- Joins a moulded foam back pad to the tapes that hold it on a harness, so the pad peels off for washing.
- Datum: the pad's centre line at the lower edge of the harness panel, y up.
- Foam pad, glued to the front: corners 38 mm either side at y = 10, 92 mm at y = 66 and y = 119, and 20 mm at y = 170, rounded 12 to 16 mm.
- Two loop tapes, sewn to the rear before gluing: 25 x 80 mm, centred 20 mm either side at y = 92. With their hooks they hold the backing 2 mm off the panel.
- Two strap anchors on the panel, 55 mm either side at y = 116. Each is a doubled end of 25 mm webbing, reaching 14 mm above and 14.6 mm below its screw and 2.8 mm thick, with a screw head on top. A single 1.2 mm ply leads away.
- Sweat, washing, and peeling by hand. 500 a year.

Tapes can be sewn to cloth but would tear out of foam, so a 1 mm cloth layer goes between them. It is die-cut to the pad's full outline, 184 by 160 mm, which spreads the peel over the whole glued face.

The strap anchors decide the rest. The doubled webbing is 2.8 mm thick and the gap behind the backing only 2 mm, so the cloth must open round it. The farthest corners of that doubled end lie √(12.5² + 14.6²) = 19.2 mm from the screw. A 40 mm round hole clears them by 0.8 mm at whatever angle the strap lies. The single ply passes under the cloth.

The hole can't grow much. It stops 2.5 mm short of the loop tape and leaves about 4 mm of cloth at the sloping upper edge. That strip is weak alone, but the foam glued to it holds it.

CAD program (OpenSCAD, mm):

```openscad
// Back pad backing.

$fn = 96;

CLOTH = 1;
BACK_PAD_OUTLINE = [[38, 10, 16], [92, 66, 16], [92, 119, 12], [20, 170, 16]];  // x, y, corner radius
ANCHOR_AT = [55, 116];  // the shoulder straps are screwed to the top row
BACKING_HOLE = 40;

eps = 0.01;

ANCHOR_SCREWS = [for (side = [1, -1]) [side * ANCHOR_AT[0], ANCHOR_AT[1]]];

// Both sides of a symmetric outline.
function whole(half) = concat(
    half,
    [for (i = [len(half) - 1 : -1 : 0]) if (half[i][0] != 0) [-half[i][0], half[i][1], half[i][2]]]
);

function xy(c) = [c[0], c[1]];
function unit(v) = v / norm(v);

// The arc of radius r at corner p, on the way from a to b, counterclockwise.
function corner_arc(a, p, b, r) =
    let (
        u = unit(a - p),
        v = unit(b - p),
        half_angle = acos(u * v) / 2,
        centre = p + unit(u + v) * r / sin(half_angle),
        start = atan2(u[0], -u[1]),
        turn = 180 - 2 * half_angle,
        steps = ceil($fn * turn / 360)
    )
    [for (i = [0 : steps])
        let (t = start + turn * i / steps)
        centre + r * [cos(t), sin(t)]];

// A convex outline with a radius at each corner.
module rounded(corners) {
    n = len(corners);
    polygon([
        for (i = [0 : n - 1])
            each corner_arc(
                xy(corners[(i + n - 1) % n]),
                xy(corners[i]),
                xy(corners[(i + 1) % n]),
                corners[i][2]
            )
    ]);
}

difference() {
    linear_extrude(CLOTH)
        rounded(whole(BACK_PAD_OUTLINE));
    for (at = ANCHOR_SCREWS)
        translate([at[0], at[1], -eps])
            cylinder(d = BACKING_HOLE, h = CLOTH + 2 * eps);
}
```
